A transformer tower has a ring transformer in front and a wiring bay behind. This part divides them and backs up the side cover. Sizes in mm: x from the case's centre, z from its floor, y from the face of the front bezel, 30 before the tray's edge.

- Case: steel tray, inner faces at x = 63.5, z = 1.5 and z = 430.5. The cover bears at x = -63.8; on that side the tray's lips end at z = 17 and 415.
- Cover screws: M4 at y = 460, z = 79, 216 and 353. Locating pins of 4 pass floor and top at x = ±32, y = 460.
- Air: 60 m³/h must pass near mid-height.
- Leads through 20 mm grommets at (x, z) = (0, 323), (0, 109), (0, 82) and (-40, 350); through 14 mm ones at (47, 24) and (47, 408).
- The thin leads must be tied down on the rear side, with nothing showing outside the case.
- It stays in the case for life.
- 2000 a year.

The part joins three tray walls and holds cover screws on the fourth side, so it becomes a shallow pan: a web with four flanges, 17 mm over the outside. DC01 sheet, 1.5 mm, is punched and bent, and welds well to the tray.

The web's front face lies at y = 451.5. That puts screws and pins 8.5 mm from the fold, where clinch nuts clear the bend. The corners are notched: side flanges stop 19 mm from floor and top, past the tray's lips. Top and bottom flanges have 0.3 mm of play each, which the spot welds close.

A 96 × 120 mm window passes the air, with 5 mm corner radii. Six round holes take the grommets.

For the ties I lance five bridges, 22 × 8 mm and 4 mm high, out of the web itself. They need no extra parts, and no holes in the outer case. Four follow the thin leads up the x = 47 line, past the window. The window reaches x = 48, so the pair that passes it hangs over the cut edge and must wear spiral wrap there.

CAD program (CadQuery, mm):

```python
"""Bulkhead. x and z are the case's; y = 0 is the web's front face, which lies at y = 451.5 in the case."""

import cadquery as cq

LEFT = (-1, 0, 0)
RIGHT = (1, 0, 0)
REAR = (0, 1, 0)
BELOW = (0, 0, -1)
ABOVE = (0, 0, 1)
WIDTH = 130
HEIGHT = 432
HALF = WIDTH / 2
MID = HEIGHT / 2
SHEET = 1.5  # tray and bulkhead
COVER_T = 1.2
BEND_R = 1.2  # inside radius
FLANGE = 17  # lips and flanges, over the outside
SCREW_EDGE = 8.5  # from a fold's outside to its screws, so that the nuts clear the bend
CLINCH_HOLE = 5.4
RIVET_HOLE = 4.1
FLOOR_X = HALF - SHEET  # inside of the tray's broad face
LIP_X = COVER_T - HALF  # where the cover bears
BULKHEAD_SCREW_Y = 460
BULKHEAD_SCREWS = [(BULKHEAD_SCREW_Y, MID + dz) for dz in (-137, 0, 137)]
END_FLANGE_HALF = 58  # a panel's top and bottom flanges
SIDE_FLANGE_END = FLANGE + 2  # a panel's side flanges stop short of the tray's lips
PANEL_PLAY = 0.3  # at top and at bottom, for the folds' scatter; spot welds draw the tray's walls onto the flanges
PANEL_END = SHEET + PANEL_PLAY  # from the tray's outside to a panel's top or bottom
END_FIX_X = (-32, 32)  # locating pins through top and bottom
AIR_WINDOW = (96, 120)  # in the bulkhead
WINDOW_R = 5
POWER_HOLE = 20  # grommets that pass the power leads' lugs and the plugs of both thermal switches
SIGNAL_HOLE = 14  # grommets that pass the fans' plugs
BOARD_Z = 335
HEADER_ROW = -52  # the 24 V headers, from the board's middle along y
THERMOSTAT_HEADER = {"fan switch": (HEADER_ROW, 15)}
FAN_RUN = 192  # from half height: the fans' leads pass the ring here, in the air stream and 24 from it
FAN_RUN_Z = (MID - FAN_RUN, MID + FAN_RUN)
FAN_LANE_X = 47  # they follow the bulkhead beside the tray's broad face, behind all mains leads as seen from the cover
LEAD_RUN = 107  # from half height: the windings' leads level off here in one easy bend from their sleeves
PRIMARY_PASS = (0, MID + LEAD_RUN)  # x and z of the grommets in the bulkhead; input, output, earth and 24 V never share one
SECONDARY_PASS = (0, MID - LEAD_RUN)
SCREEN_PASS = (0, MID - 134)
THERMOSTAT_PASS = (-40, BOARD_Z + THERMOSTAT_HEADER["fan switch"][1])
FAN_PASSES = [(FAN_LANE_X, z) for z in FAN_RUN_Z]
POWER_PASSES = [PRIMARY_PASS, SECONDARY_PASS, SCREEN_PASS, THERMOSTAT_PASS]
ANCHOR = (22, 8, 4)  # length, width and height of a lanced bridge: it takes ties to 4.8 wide, and a pair lies on it inside its cut edges
SIGNAL_TURN = 27  # from a grommet to the first tie: room for thin wires to turn onto the sheet
BULKHEAD_ANCHORS = {  # x, z and the way of the wires; these bridges stand to the rear
    "upper fan": (FAN_LANE_X, FAN_RUN_Z[1] - SIGNAL_TURN, BELOW),
    "riser foot": (FAN_LANE_X, FAN_RUN_Z[0] + SIGNAL_TURN, ABOVE),
    **{name: (FAN_LANE_X, MID + side * (AIR_WINDOW[1] + ANCHOR[0] + 4 * SHEET) / 2, ABOVE) for name, side in (("riser middle", -1), ("riser head", 1))},
    "thermostat": (THERMOSTAT_PASS[0] + SIGNAL_TURN, THERMOSTAT_PASS[1], RIGHT),
}


def folded(plane, width, length, t, r):
    """A bent sheet: a web along the plane's x and a flange at each end toward its y, with inside radius r."""
    outer = r + t
    return (
        cq.Workplane(plane)
        .moveTo(0, FLANGE)
        .lineTo(0, outer)
        .tangentArcPoint((outer, -outer))
        .lineTo(width - outer, 0)
        .tangentArcPoint((outer, outer))
        .lineTo(width, FLANGE)
        .lineTo(width - t, FLANGE)
        .lineTo(width - t, outer)
        .tangentArcPoint((-r, -r))
        .lineTo(outer, t)
        .tangentArcPoint((-r, r))
        .lineTo(t, FLANGE)
        .close()
        .extrude(length)
    )


def cross_panel(screws, end_hole, right):
    """A web with its outer face on y = 0 and four flanges toward y, pierced for the cover's nuts and the locating pins."""
    sides = cq.Plane(origin=(LIP_X, 0, SIDE_FLANGE_END), xDir=RIGHT, normal=ABOVE)
    ends = cq.Plane(origin=(END_FLANGE_HALF, 0, PANEL_END), xDir=ABOVE, normal=LEFT)
    clinch_holes = (
        cq.Workplane("YZ", origin=(LIP_X, 0, 0))
        .pushPoints([(SCREW_EDGE, z) for _, z in screws])
        .circle(CLINCH_HOLE / 2)
        .extrude(SHEET)
    )
    end_holes = (
        cq.Workplane("XY")
        .pushPoints([(x, SCREW_EDGE) for x in END_FIX_X])
        .circle(end_hole / 2)
        .extrude(HEIGHT)
    )
    return (
        folded(sides, right - LIP_X, HEIGHT - 2 * SIDE_FLANGE_END, SHEET, BEND_R)
        .union(folded(ends, HEIGHT - 2 * PANEL_END, 2 * END_FLANGE_HALF, SHEET, BEND_R))
        .cut(clinch_holes)
        .cut(end_holes)
    )


def anchor_forms(anchors, y):
    """The outer forms of lanced bridges that stand to the rear from the plane at y."""
    length, width, height = ANCHOR
    forms = cq.Workplane("XY")
    for x, z, along in anchors.values():
        across = cq.Vector(*along).cross(cq.Vector(*REAR))
        form = (
            cq.Workplane(cq.Plane(origin=(x, y, z), xDir=along, normal=across))
            .polyline([(-length / 2, 0), (length / 2, 0), (length / 2 - height, height), (height - length / 2, height)])
            .close()
            .extrude(width / 2, both=True)
        )
        forms = forms.add(form)
    return forms


panel = cross_panel(BULKHEAD_SCREWS, RIVET_HOLE, FLOOR_X)

window = (
    cq.Workplane("XZ")
    .center(0, MID)
    .rect(*AIR_WINDOW)
    .extrude(-SHEET)
    .edges("|Y")
    .fillet(WINDOW_R)
)
power_holes = cq.Workplane("XZ").pushPoints(POWER_PASSES).circle(POWER_HOLE / 2).extrude(-SHEET)
signal_holes = cq.Workplane("XZ").pushPoints(FAN_PASSES).circle(SIGNAL_HOLE / 2).extrude(-SHEET)
panel = panel.cut(window).cut(power_holes).cut(signal_holes)

# bridges for cable ties
for form in anchor_forms(BULKHEAD_ANCHORS, SHEET).vals():
    panel = panel.union(cq.Workplane(obj=form))
for form in anchor_forms(BULKHEAD_ANCHORS, 0).vals():
    panel = panel.cut(cq.Workplane(obj=form))

result = panel
```
